If the shoulder of a robot arm overruns its limit at full speed, this part takes the 370 J once, at about 20 kN, and is then replaced; it must stay unharmed when the drive merely stalls against it with 15 kN. It stands in a reamed 20 mm hole, 8.5 mm deep, in an iron lug whose nearest edge is 12.5 mm from the hole's axis, and carries a bought rubber-like buffer, 20 mm across and 6 mm high, on an M6 stud 10 mm long. The arm's stop face arrives square to the axis, 49 mm above the lug, and swings on about the shoulder's axis, some 100 mm to the side. It covers only part of the buffer: one edge passes 5 mm from the tube's axis, and the edge at right angles to it 5 mm at one stop and 3 mm at the other. Two parts a robot make 600 a year.

Energy has to go into metal that folds without cracking, so this is a tube of soft S235, turned and blackened.

The force sets the wall. With 20 mm outside and a 17 mm bore the section is 87 mm², which yields at 235 MPa × 87 mm² = 20.5 kN. The stall of 15 kN makes 172 MPa, and leaves no mark if it comes down the middle. Under a face that covers only part of the buffer it does not: where the face covers least, the load's middle lies about 3.5 mm off the axis, and 15 kN × 3.5 mm on a section modulus of 375 mm³ add 140 MPa. That makes 312 MPa against 235, so a stall bends the tube. The arm's designer is therefore asked to widen the stop face until it reaches 10 mm from the tube's axis on every side: the first edge moves out by 5 mm, and the edge at right angles to it by 5 mm at one stop and 7 mm at the other. The strip that the first edge gains has to stay 94 mm from the shoulder's axis: nearer in it would run 2 mm deep into the heads of the reducer's screws, which reach out to 90.5 mm, and the buffer needs it only from 95 mm on. The column's designer is asked to lower the hood under the shoulder by 11 mm where the first edge swings over it, since the wider face would cut 6 mm into it. Both changes have to come before the tube is made, as a stall bends it until then. With them the stall comes down the middle at 172 MPa, and the 63 MPa left before yield let it stray 1.5 mm. At 20 kN, 370 J need 18.5 mm of folding, and 32 mm of thin wall stand free. The folding force still has to be proved by test, under a face that swings as the arm's does, about 11° over the 18.5 mm.

The tube rises 43 mm, which with the buffer fills the 49 mm. The bore comes from the foot, and its full width stops 9 mm short of the top, so that the head has metal for the M6 thread. A collar 24 mm across and 2 mm thick passes the thrust to the lug's face, and still fits inside its edge. The foot, 8 mm long, is 0.05 mm oversize and pressed in.

The part in FreeCAD (millimetres):

```python
"""L crush tube."""

import math

import FreeCAD as App
import Part
from FreeCAD import Vector


def turned(profile):
    """Revolves corners (r, z) about the z axis."""
    points = [Vector(r, 0, z) for r, z in profile]
    face = Part.Face(Part.makePolygon(points + points[:1]))
    return face.revolve(Vector(0, 0, 0), Vector(0, 0, 1), 360)


DRILL_POINT = 118


def point_length(d):
    return d / 2 / math.tan(math.radians(DRILL_POINT / 2))


BUFFER_D = 20
L_CRUSH = (17, 43)  # bore, length
CRUSH_HEAD, CRUSH_COLLAR_D, CRUSH_COLLAR_T, CRUSH_FOOT, CRUSH_GRIP = 9, 24, 2, 8, 0.05


def crush_outside(length):
    r, foot, collar = BUFFER_D / 2, (BUFFER_D + CRUSH_GRIP) / 2, CRUSH_COLLAR_D / 2
    return [(r, length), (r, CRUSH_COLLAR_T), (collar, CRUSH_COLLAR_T), (collar, 0), (foot, 0), (foot, 0.6 - CRUSH_FOOT), (foot - 0.3, -CRUSH_FOOT)]


def crush_cuts(bore, length):
    # bore, drilled from the foot up to the head
    r, end = bore / 2, length - CRUSH_HEAD
    drilled = turned([(0, -CRUSH_FOOT - 0.5), (r, -CRUSH_FOOT - 0.5), (r, end), (0, end + point_length(bore))])
    # M6 buffer thread, through the head into the bore
    depth = CRUSH_HEAD + 3
    buffer = Part.makeCylinder(6 / 2, depth + 0.5, Vector(0, 0, length - depth))
    return [drilled, buffer]


bore, length = L_CRUSH

piece = turned([(0, length), *crush_outside(length), (0, -CRUSH_FOOT)])
for tool in crush_cuts(bore, length):
    piece = piece.cut(tool)

result = piece.removeSplitter()
Part.show(result)
```
